Gas enters a round vacuum chamber through a 4.6 mm hole on its axis and would strike the nearest wafer as a jet. This part has to spread it over the bore. The chamber is 74 mm in diameter and runs at up to 300 °C with trimethylaluminium, water and ozone.

It mounts on the chamber's end face, which has a recess 56 mm across and 4 mm deep round the inlet, and two M3 threads 64 mm apart on the horizontal centre line. A sample carrier of about 0.5 kg slides up against it.

Film builds up on it, so it must come out for stripping through the chamber's mouth at the other end. That mouth is 74 mm round, with a flat sill 33.7 mm below the axis; the corners where the sill meets the round have a 10 mm radius. 40 a year.

A perforated disc does it. I cut it by laser from 1.5 mm 316L, tumble it and electropolish it, so that film can be stripped off many times.

The middle stays solid: the nearest hole edge is 8 mm from the axis, so the jet hits metal and turns outward into the recess. From there the gas leaves through 36 holes of 2 mm, on rings of 9, 17 and 25 mm radius with 6, 12 and 18 holes. Neighbours on a ring are about 9 mm apart, and the outermost holes still open into the 56 mm recess. Their total area is 113 mm², nearly seven times that of the inlet, so the gas slows down.

The disc is 73 mm across, 0.5 mm clear of the bore all round. Drawn out straight, a full circle would catch on the mouth's sill, so the bottom is cut flat at 33.2 mm below the axis and passes over it with 0.5 mm to spare. It is tightest at the mouth's rounded corners, which the disc's own corners clear by 0.24 mm.

The model, in OpenSCAD:

```openscad
// Showerhead.

$fn = 96;

SHEET = 1.5;
BORE = 74;
CLEAR_3 = 3.4;
SHOWER_SCREWS = 64;
SHOWER_RINGS = [[9, 6], [17, 12], [25, 18]];
SHOWER_HOLE = 2;
MOUTH_SILL = 33.7;
eps = 0.01;

module drill(d, depth = SHEET) {
    translate([0, 0, -eps])
        cylinder(d = d, h = depth + 2 * eps, $fn = 48);
}

module circle_of(count, radius) {
    for (k = [0 : count - 1])
        rotate([0, 0, 360 * k / count])
            translate([radius, 0, 0])
                children();
}

difference() {
    cylinder(d = BORE - 1, h = SHEET, $fn = 192);

    // it comes out over the mouth's sill
    translate([-BORE, -BORE, -eps])
        cube([2 * BORE, BORE + 0.5 - MOUTH_SILL, SHEET + 2 * eps]);

    for (ring = SHOWER_RINGS)
        circle_of(ring[1], ring[0])
            drill(SHOWER_HOLE);

    circle_of(2, SHOWER_SCREWS / 2)
        drill(CLEAR_3);
}
```
